A vacuum hose runs down one side of an aluminium rail on a robot arm, round a moving pulley, and up the other side. At the rail's top both legs need guiding.

Take the centre of the rail's end face as datum.
- Rail: 40 square, M8 thread in the end, 20 deep; slots 8.2 wide in its left and right sides.
- Hose: 42 outside, ribbed. The legs are 89 to the left and right, and 65 in front.
- The hose slides through by up to 590 mm and leaves at changing angles, with up to 30 N sideways.
- The guide must not turn on the rail or chafe the hose.
- Indoor use, 120 pieces yearly.

Forces are small and the shape is flat with two rings, so I print it in PETG. Everything is level at the top face, so it prints upside down on that face without supports.

A 14 mm plate widens from the rail to two eyes, 178 apart. Each eye has a 52 bore, 5 mm clear all round a 42 hose, so the ribs pass even when it leans. The eyes are 24 mm long with 8 mm walls, and their inner edges are chamfered 3 mm, because the hose rubs there.

One M8 screw holds the guide. Alone it could slip: 30 N at 110 mm from the screw is 3.3 N m. So two keys, 7.7 wide and 6 deep, drop into the rail's side slots and take that moment.

The part in build123d (millimetres):

```python
"""Hose guide. Sits on top of the rail; both legs of the hose run through its eyes."""

import math
from build123d import *

ADD, CUT = Mode.ADD, Mode.SUBTRACT
CLEAR = {3: 3.4, 4: 4.5, 5: 5.5, 6: 6.6, 8: 9, 10: 11, 12: 13.5}


def about(size, middle=0):
    return middle - size / 2, middle + size / 2


SLOT_MOUTH = 8.2
HOSE_D = 42
RAIL_Y = -150
HOSE_Y = -215
PULLEY_ROOT = 132
HOSE_SPAN = PULLEY_ROOT + HOSE_D + 4


def rod(d, z0, z1, mode=ADD):
    """A cylinder along z, at each of the current places."""
    with Locations((0, 0, (z0 + z1) / 2)):
        Cylinder(d / 2, abs(z1 - z0), mode=mode)


def block(xs, ys, zs, mode=ADD):
    """A box between the given bounds."""
    with Locations(tuple(sum(pair) / 2 for pair in (xs, ys, zs))):
        Box(*(abs(b - a) for a, b in (xs, ys, zs)), mode=mode)


def outline(points, plane=Plane.XY):
    with BuildSketch(plane) as sketch:
        with BuildLine():
            Polyline(*points, close=True)
        make_face()
    return sketch.sketch


def half_section(profile):
    """The sketch of a round piece, from its corners as (diameter, z)."""
    return outline([(d / 2, z) for d, z in profile], Plane.XZ)


def broken(*profile):
    """A profile of (diameter, z) in which a corner (diameter, z, size) is chamfered."""
    out = []
    for k, (d, z, *size) in enumerate(profile):
        for near in (profile[k - 1], profile[(k + 1) % len(profile)]) if size else ():
            share = size[0] / math.hypot((near[0] - d) / 2, near[1] - z)
            out.append((d + (near[0] - d) * share, z + (near[1] - z) * share))
        if not size:
            out.append((d, z))
    return out


def turned(profile):
    with BuildPart() as piece:
        revolve(half_section(profile), Axis.Z)
    return piece.part


y, eye = HOSE_Y - RAIL_Y, HOSE_D + 10
ring = turned(broken((eye, -10, 3), (eye + 16, -10, 2), (eye + 16, 14, 1), (eye, 14, 3)))
with BuildPart() as guide:
    extrude(outline([(-20, 20), (-20, -20), (-HOSE_SPAN / 2, y + 30), (-HOSE_SPAN / 2, y - 10),
                     (HOSE_SPAN / 2, y - 10), (HOSE_SPAN / 2, y + 30), (20, -20), (20, 20)]), 14)
    with Locations(*[(x, y) for x in about(HOSE_SPAN)]):
        rod(eye + 10, 0, 14, CUT)
        add(ring)
    for side in (-1, 1):  # keys in the rail's slots
        block((side * 13, side * 20), about(SLOT_MOUTH - 0.5), (-6, 0))
    rod(CLEAR[8], 0, 14, CUT)

result = guide.part
```
